- Keeps a motor's leads, 1.6 and 3.2 mm thick, away from the rotor and shaft if a tie ever loosens.
- Datum: the rear face of the stator stack, plus to the rear, all round the shaft axis.
- The end winding reaches to 20.5. From 4.5 on, its narrowest bore is 105.1 mm, near its rear end, and it can carry the part once varnished. Before 4.5, coils and slot wedges come in to a diameter of 99 mm.
- Laced connections lie behind the winding and come no closer to the axis than a diameter of 105.9 mm.
- The rotor, 93.1 mm in diameter, ends at 6 and turns at 2,000 rpm.
- A bearing boss of the rear housing starts at 58, 95 mm in diameter. The radius at its root begins at 62.
- Class F winding, 300 V link. 1,500 a year.

The danger zone is a ring-shaped gap between winding and bearing boss, so a plain tube closes it. Phenolic tube insulates and bonds to varnish, but it must be a class F grade, because common ones stop near 120 °C. Ordered with its outside ground to 105 +0/−0.2 mm, it only needs sawing to length; ordinary tube can run 0.2 mm over and wouldn't go into the winding.

The outside is 105 mm, which slips into the 105.1 mm winding bore and leaves a thin film for the varnish. A 4 mm wall gives a 97 mm bore, about 2 mm clear of the rotor.

The tube is 56 mm long and stands from 5 to 61. It overlaps the bearing boss by 3 mm and stops 1 mm before the root radius, so its end never bears on the casting. The gap round the boss is about 1 mm, so neither a 3.2 mm nor a 1.6 mm lead can enter it. This is what sets the wall: one of 2 mm would stop the thicker leads, but its gap of up to 3 mm would be 1.4 mm too wide for the thinner ones.

The narrow gap needs a tube that stands true. With up to 0.3 mm of play in the winding, on a seat only 15.5 mm long, its free end could lean by 0.9 mm or more; it would then touch the boss on one side and leave 1.6 mm on the other, enough for a thin lead. So a stepped plug, centred in the stator bore, must hold the tube until the varnish has set.

CAD program (FreeCAD, mm):

```python
"""Lead guard. z = 0 is its front end, 5 mm behind the stator stack's rear face; plus is to the rear."""

import FreeCAD as App
import Part
from FreeCAD import Vector

GUARD_D = 105
GUARD_WALL = 4  # leaves about 1 mm round the bearing boss, too narrow for a 1.6 mm lead
GUARD_L = 56

outside = Part.makeCylinder(GUARD_D / 2, GUARD_L)
bore = Part.makeCylinder(GUARD_D / 2 - GUARD_WALL, GUARD_L)
guard = outside.cut(bore)

result = guard
Part.show(result)
```
